This cover closes the gear side of a small helicopter servo and is also what the servo hangs by. Sizes in mm, x from the body's centre, z from the servo's underside.

- Sits on the case at z 15, round a deck of 33.24 x 12.94 with cut corners, 0.7 high. Four 1.6 thread-forming screws at (±15.9, ±5.7) reach z 21.2.
- Passes a 36.2 x 15.5 opening; hangs on the frame at z 20 by M2 screws in 4.2 rubber mounts, 43 x 7.6 apart.
- Holds a 10 x 2.5 ball bearing at x 6, z 26.5, under 86 N; a 6 shaft passes, its tip at z 33.2, with 3 free for the horn.
- Steadies two 1.5 pins: x -2.4 to z 28.35, about 65 N across the body; x -9.15 to z 27.7. Gears reach z 26.2.
- Clears a 12.6 wheel at x 6, z 20 to 23.6.
- Stops a 1.5 pin on the shaft, z 24.6, radius 6, 80 degrees each side of +x.
- Frames a label glued on top: 7.7 along x by 11.4, 0.2 thick, centred at x -7.4.
- 20,000 a year.

Ears, bearing seat, pin sockets and stops in one piece, 20,000 times a year, call for a moulding. PA6-GF30 is stiff enough for walls of about 1 mm, which leave 13.1 mm inside for the 12.6 mm wheel. The mould parts at the ears' underside, so the outside tapers away from there in both directions.

A moulded bore strays too much to grip a bearing. The seat is therefore 10.1 mm wide, with eight small ribs standing in to 9.91 mm that crush as the bearing goes in. The pins end in 3.4 mm bosses. Ribs of 0.8 mm tie these to the bearing seat and, in the direction of the tooth load, to both sides.

The room's corners are cut off, and the solid left there takes the screws in tapered 1.3 mm holes. Two ribs 2.2 mm thick stop the shaft's pin. The ears are 2 mm thick, with each mounting hole open to the tip through a 2.9 mm slot.

CAD program (CadQuery, mm):

```python
"""Gear cover."""

import cadquery as cq

MOTOR_PINION, FIRST_WHEEL = (0.3, 9), (0.3, 36)  # module, count; 0.3 is the finest hob
THIRD_PINION, OUTPUT_WHEEL = (0.4, 11), (0.4, 31)
OUT_X = 6  # output axis
MID_X = OUT_X - OUTPUT_WHEEL[0] * (OUTPUT_WHEEL[1] + THIRD_PINION[1]) / 2  # middle pin
FAR_X = MID_X - FIRST_WHEEL[0] * (FIRST_WHEEL[1] + MOTOR_PINION[1]) / 2  # far pin and motor
PIN_D = 1.5
MID_PIN_Z, MID_PIN_L, FAR_PIN_Z, FAR_PIN_L, PIN_END_ROOM = 14.35, 14, 19.7, 8, 0.15
EDGE = 0.15  # lead-in of the pin holes and the bearing seat
UPPER_BEARING, UPPER_BEARING_Z = (6, 10, 2.5), 26.5  # open MR106
STOP_ANGLE = 80
CASE_Z1 = 15
SCREW_X = 15.9
SCREW_Y = 5.7
SCREW_PILOT = 1.3
SCREW_PILOT_TOP = 24.4
PILOT_TAPER = 0.09
DRAFT = 0.5
COVER_L, COVER_W, COVER_R, WALL, BLEND = 35.4, 14.9, 0.6, 1, 0.2
EAR_L, EAR_Z, EAR_T, EAR_ROOT, PRONG_R = 48.5, 20, 2, 0.3, 0.3  # the mould parts at the ears' underside
EAR_HOLE_X, EAR_HOLE_Y, EAR_HOLE_D, EAR_SLOT_W = 21.5, 3.8, 4.2, 2.9  # for M2 screws in rubber mounts
ROOF_Z, BOSS_D, BOSS_TOP, BOSS_R, SHAFT_HOLE_D = 29.4, 12, 30, 0.4, 6.3
SHOULDERS = [(COVER_L / 2, 25.8), (9.6, 28.7), (-9.4, 28.7), (-10.1, 27.9), (-COVER_L / 2, 25.7)]  # x, z along the side walls
RIDGE_W, RIDGE = 13.3, [(15.5, 25), (13.3, ROOF_Z), (-14.3, ROOF_Z), (-16.5, 25)]
LABEL_X = -7.4
LABEL_L = 7.7
LABEL_W = 11.4
LABEL_R = 0.5
FRAME_W = 0.65
FRAME_H = 0.3
ROOM_L, ROOM_W, ROOM_CORNER = 33.4, 13.1, 3.9  # the cut corners carry the screws
ROOM_ROOF = [(ROOM_L / 2, 25), (12.5, UPPER_BEARING_Z), (-11, UPPER_BEARING_Z), (-ROOM_L / 2, 24.8)]  # x, z
ATTIC_X0, ATTIC_W, ATTIC_R, ATTIC_Z = -13.4, 11.2, 0.6, 25.5  # cores out the ridge
PIN_BOSS_D, PIN_BOSS_Z, RIB_T, SEAT_RELIEF_D, SEAT_RELIEF_H = 3.4, 26.3, 0.8, 8.8, 0.2
STOP_RIB_T, STOP_RIB_L, STOP_RIB_R, STOP_RIB_Z = 2.2, 2, 5.25, 24
SEAT_PLAY, CRUSH_RIBS, CRUSH_W, CRUSH = 0.1, 8, 1, 0.09  # ribs in the seat grip the upper bearing, whatever the moulding strays
SCREW_SPOTS = [(sx * SCREW_X, sy * SCREW_Y) for sx in (1, -1) for sy in (1, -1)]


def rounded_rect(length, width, radius):
    """A rectangle with rounded corners."""
    return cq.Sketch().rect(length, width).vertices().fillet(radius)


def side_profile(points):
    """A profile in x and z, extruded across the whole cover."""
    return cq.Workplane("XZ").polyline(points).close().extrude(COVER_W, both=True)


def room_corners():
    """The eight corners of the gear room."""
    x, y = ROOM_L / 2, ROOM_W / 2
    half = [(x, ROOM_CORNER - y), (x, y - ROOM_CORNER), (x - ROOM_CORNER, y), (ROOM_CORNER - x, y)]
    return half + [(-a, -b) for a, b in half]


def cover_outside():
    """The gear cover before it is hollowed."""
    ridge = (
        cq.Workplane("XY", origin=(0, 0, RIDGE[0][1]))
        .rect(COVER_L, RIDGE_W)
        .extrude(ROOF_Z - RIDGE[0][1], taper=2 * DRAFT)
        .intersect(side_profile(RIDGE))
        .edges()
        .filter(lambda e: e.BoundingBox().zmax > ROOF_Z - 0.01)
        .fillet(BLEND)
    )

    ear_plane = cq.Workplane("XY", origin=(0, 0, EAR_Z))
    plan = rounded_rect(COVER_L, COVER_W, COVER_R)
    part = (
        ear_plane.placeSketch(plan)
        .extrude(ROOF_Z - EAR_Z, taper=DRAFT)
        .intersect(side_profile([(COVER_L / 2, EAR_Z), *SHOULDERS, (-COVER_L / 2, EAR_Z)]))
        .edges()
        .filter(lambda e: e.BoundingBox().zmin > EAR_Z + 1)
        .fillet(BLEND)
        .union(ridge)
        .union(ear_plane.placeSketch(plan).extrude(CASE_Z1 - EAR_Z, taper=DRAFT))
    )

    ears = ear_plane.placeSketch(rounded_rect(EAR_L, COVER_W, COVER_R)).extrude(EAR_T, taper=DRAFT)
    holes = ear_plane.rarray(2 * EAR_HOLE_X, 2 * EAR_HOLE_Y, 2, 2).circle(EAR_HOLE_D / 2).extrude(EAR_T)
    slots = (
        ear_plane.rarray(EAR_L, 2 * EAR_HOLE_Y, 2, 2)
        .rect(EAR_L - 2 * EAR_HOLE_X, EAR_SLOT_W)
        .extrude(EAR_T)
    )
    part = (
        part.union(ears)
        .cut(holes)
        .cut(slots)
        .edges()
        .filter(
            lambda e: e.BoundingBox().zlen > EAR_T / 2
            and abs(e.Center().x) > EAR_L / 2 - EDGE
            and abs(e.Center().y) < EAR_HOLE_Y + EAR_HOLE_D / 2
        )
        .fillet(PRONG_R)
    )

    for side in (1, -1):  # a blend along the root of each ear
        x, z = COVER_L / 2 - EAR_ROOT, EAR_Z + EAR_T
        part = part.union(
            cq.Workplane("XZ")
            .polyline([(side * x, z), (side * (x + 2 * EAR_ROOT), z), (side * x, z + 2 * EAR_ROOT)])
            .close()
            .extrude(COVER_W / 2 - COVER_R, both=True)
        )

    boss = cq.Workplane("XY", origin=(OUT_X, 0, ROOF_Z)).circle(BOSS_D / 2).extrude(BOSS_TOP - ROOF_Z)
    part = part.union(boss).faces(">Z").edges().fillet(BOSS_R)

    label_plane = cq.Workplane("XY", origin=(LABEL_X, 0, ROOF_Z))
    frame = (
        label_plane.placeSketch(rounded_rect(LABEL_L + 2 * FRAME_W, LABEL_W + 2 * FRAME_W, LABEL_R + BLEND))
        .extrude(FRAME_H)
        .cut(label_plane.placeSketch(rounded_rect(LABEL_L + BLEND, LABEL_W + BLEND, LABEL_R)).extrude(FRAME_H))
    )
    return part.union(frame)


def cover_room():
    """All that the core forms inside the gear cover."""
    attic_top, seat_r = ROOF_Z - WALL, (UPPER_BEARING[1] + SEAT_PLAY) / 2
    rib_r = (UPPER_BEARING[1] - CRUSH) / 2
    attic_x, attic_l = (ATTIC_X0 + OUT_X) / 2, OUT_X - ATTIC_X0

    part = (
        cq.Workplane("XY", origin=(0, 0, CASE_Z1))
        .polyline(room_corners())
        .close()
        .extrude(ROOF_Z - CASE_Z1, taper=DRAFT)
        .intersect(side_profile([(ROOM_L / 2, CASE_Z1), *ROOM_ROOF, (-ROOM_L / 2, CASE_Z1)]))
    )

    attic = (
        cq.Sketch()
        .rect(attic_l, ATTIC_W)
        .push([(OUT_X - attic_x, 0)])
        .circle(BOSS_D / 2, mode="s")
        .reset()
        .vertices()
        .fillet(ATTIC_R)
    )
    part = part.union(
        cq.Workplane("XY", origin=(attic_x, 0, attic_top)).placeSketch(attic).extrude(ATTIC_Z - attic_top)
    )

    # ties the pin bosses to the bearing seat and, along the tooth loads, to both sides
    rib_plane = cq.Workplane("XY", origin=(0, 0, UPPER_BEARING_Z))
    rib_h = attic_top - UPPER_BEARING_Z
    part = part.cut(rib_plane.pushPoints([(attic_x, 0)]).rect(attic_l, RIB_T).extrude(rib_h))
    part = part.cut(rib_plane.pushPoints([(MID_X, 0), (FAR_X, 0)]).rect(RIB_T, ATTIC_W).extrude(rib_h))

    part = part.cut(
        cq.Workplane("XY", origin=(0, 0, PIN_BOSS_Z))
        .pushPoints([(MID_X, 0), (FAR_X, 0)])
        .circle(PIN_BOSS_D / 2)
        .extrude(attic_top - PIN_BOSS_Z)
    )
    for x, top in ((MID_X, MID_PIN_Z + MID_PIN_L), (FAR_X, FAR_PIN_Z + FAR_PIN_L)):
        pin_hole = (
            cq.Workplane("XY", origin=(x, 0, PIN_BOSS_Z))
            .circle(PIN_D / 2)
            .extrude(top + PIN_END_ROOM - PIN_BOSS_Z)
        )
        lead_in = cq.Solid.makeCone(PIN_D / 2 + EDGE, PIN_D / 2, EDGE, cq.Vector(x, 0, PIN_BOSS_Z))
        part = part.union(pin_hole).union(lead_in)

    for side in (1, -1):
        part = part.cut(
            cq.Workplane("XY", origin=(OUT_X, 0, STOP_RIB_Z))
            .transformed(rotate=(0, 0, side * STOP_ANGLE))
            .center(STOP_RIB_R + STOP_RIB_L / 2, side * (PIN_D + STOP_RIB_T) / 2)
            .rect(STOP_RIB_L, STOP_RIB_T)
            .extrude(UPPER_BEARING_Z - STOP_RIB_Z)
        )

    seat_plane = cq.Workplane("XY", origin=(OUT_X, 0, UPPER_BEARING_Z))
    crush_ribs = (
        seat_plane.polarArray(rib_r + CRUSH_W / 2, 0, 360, CRUSH_RIBS)
        .rect(CRUSH_W, CRUSH_W)
        .extrude(UPPER_BEARING[2])
    )
    seat = seat_plane.circle(seat_r).extrude(UPPER_BEARING[2]).cut(crush_ribs)
    part = (
        part.union(seat)
        .union(cq.Solid.makeCone(seat_r + EDGE, rib_r - EDGE, 4 * EDGE, cq.Vector(OUT_X, 0, UPPER_BEARING_Z)))
        .union(seat_plane.circle(SEAT_RELIEF_D / 2).extrude(UPPER_BEARING[2] + SEAT_RELIEF_H))
        .union(seat_plane.circle(SHAFT_HOLE_D / 2).extrude(BOSS_TOP - UPPER_BEARING_Z))
    )

    for x, y in SCREW_SPOTS:
        part = part.union(
            cq.Solid.makeCone(
                SCREW_PILOT / 2 + PILOT_TAPER / 2,
                SCREW_PILOT / 2 - PILOT_TAPER / 2,
                SCREW_PILOT_TOP - CASE_Z1,
                cq.Vector(x, y, CASE_Z1),
            )
        )
    return part


outside, room = cover_outside(), cover_room()

result = outside.cut(room)
```
